A dock sucks dust out of a floor robot's bin through a port at the rear. We need the frame round that port. It carries a flap and the bin's latch, and gives the owner a grip to pull the bin out with 20 N.

Coordinates: robot's centre, y rearward, heights from the floor.
- Bin: polycarbonate, rear face at y = 147, port 36 x 16 at height 26, locating ribs 52.2 mm apart.
- Dock seal: foam ring, 45 x 27.6 mm inside, centred at height 29.2; it meets the frame at y = 156. Dock guides stand 53.2 mm apart, up to height 41.
- Flap: 44.4 mm wide over its knuckles, on a knurled 2 x 50 mm stainless steel pin at y = 151, height 39.8. It swings 60 degrees rearward.
- Latch: 16 mm wide slider above the flap, 2.3 mm of travel, on a spring of 4.4 x 10 mm standing at height 45. Its 10 mm bolt leaves upward and its 10 mm thumb tab rearward.

The joint to the bin must be airtight. Quantity: 60,000 a year.

An airtight joint to a polycarbonate bin is best welded, and welding wants the same plastic, so this frame is moulded in PC too. An ultrasonic weld between flat faces is not reliably airtight, so the face toward the bin has a pointed ridge, 0.5 mm high and 60 degrees at its tip, in an unbroken ring round the mouth; at 0.6 mm wide it fits the narrowest strip there, which is 2 mm. The weld melts the ridge and lets the face down onto the bin.

It is 52 mm wide, which fits between the bin's ribs and leaves 0.6 mm at each dock guide. It is 9 mm deep, from the bin's face to the seal. The mouth is 45 mm wide and 28.6 mm high; the flap swings out through it, and the rim round it gives the foam a flat face. The hinge pin is pressed into a 1.985 mm hole across the frame.

Above the mouth is a chamber for the latch, open toward the bin and closed behind by a 1.6 mm wall. The slider and its spring go in from the front and are trapped once the frame is welded on. A window lets the thumb tab out, and a notch in the top lets the bolt through.

Two wings, 1.6 mm thick, stand out 8 mm above the guides' height as a grip. With 10 N at its tip, a wing 16 mm high sees about 12 MPa.

The part in CadQuery (millimetres):

```python
"""Port frame."""

import cadquery as cq

WALL = 2.0
DRAFT = 0.6
KNURL_TIGHT = 0.015
SPRING_D = 4.4
SPRING_L = 10.0
BIN_Y = (54.0, 147.0)
BIN_Z = (12.2, 62.0)
PORT_FRAME = (26.0, 14.4, 43.0, 156.0)
FLAP_HINGE = (151.0, 39.8)
LATCH_TRAVEL = 2.3
WINGS = (34.0, 45.0, 61.0)
RIDGE_H = 0.5  # of the ridge that melts in the weld to the bin
RIDGE_W = 0.6


def prism(x0, x1, z0, z1, y0, y1, draft=DRAFT, r=0):
    """The outline, true to size at y0, drawn to y1 and narrowing by the draft."""
    outline = cq.Sketch().rect(x1 - x0, z1 - z0)
    if r:
        outline = outline.vertices().fillet(r)
    return (
        cq.Workplane("XZ", origin=((x0 + x1) / 2, y0, (z0 + z1) / 2))
        .placeSketch(outline)
        .extrude(y0 - y1, taper=draft)
    )


def left_right(x0, x1, z0, z1, y0, y1, draft=DRAFT):
    return prism(x0, x1, z0, z1, y0, y1, draft).mirror("YZ", union=True)


LATCH_SEAT_Z = 45.0


def ridge_outline(grow):
    """The line of the weld's ridge, midway between the mouth and the edges round it."""
    half, low, high, _ = PORT_FRAME
    return (
        1.75 - half - grow,
        half - 1.75 + grow,
        (BIN_Z[0] + low) / 2 - grow,
        (high + LATCH_SEAT_Z) / 2 + grow,
    )


half, low, high, face = PORT_FRAME
back, top = BIN_Y[1], BIN_Z[1]
floor = face - 1.6

result = (
    prism(-half, half, BIN_Z[0], top - 0.2, back, face, r=1.5)
    .union(prism(*ridge_outline(RIDGE_W / 2), back, back - RIDGE_H, 30))  # outer flank of the weld's ridge
    .cut(prism(*ridge_outline(-0.01), back - RIDGE_H, back, 30))  # and its inner flank: 60 degrees between them
    .union(left_right(half - 1, *WINGS, floor, face, 0))  # finger and thumb draw the bin out by these wings
    .cut(prism(3.5 - half, half - 3.5, low, high, back, face + 1, r=1))
    .cut(prism(-8.3, 8.3, LATCH_SEAT_Z, top - WALL, back, floor))
    .cut(left_right(10, half - WALL, LATCH_SEAT_Z, top - WALL, back, floor))
    .union(left_right(SPRING_D / 2 + 0.2, SPRING_D / 2 + 1.5, LATCH_SEAT_Z - 1, LATCH_SEAT_Z + 3, floor, back))
    .cut(prism(-5.3, 5.3, top - 4, top + 1, back, 153))
    .cut(prism(-5.3, 5.3, LATCH_SEAT_Z + SPRING_L - LATCH_TRAVEL, 58, face, floor, 0))
    .cut(
        cq.Workplane("YZ", origin=(-half - 1, 0, 0))
        .center(*FLAP_HINGE)
        .circle((2 - KNURL_TIGHT) / 2)
        .extrude(2 * half + 2)
    )
)
```
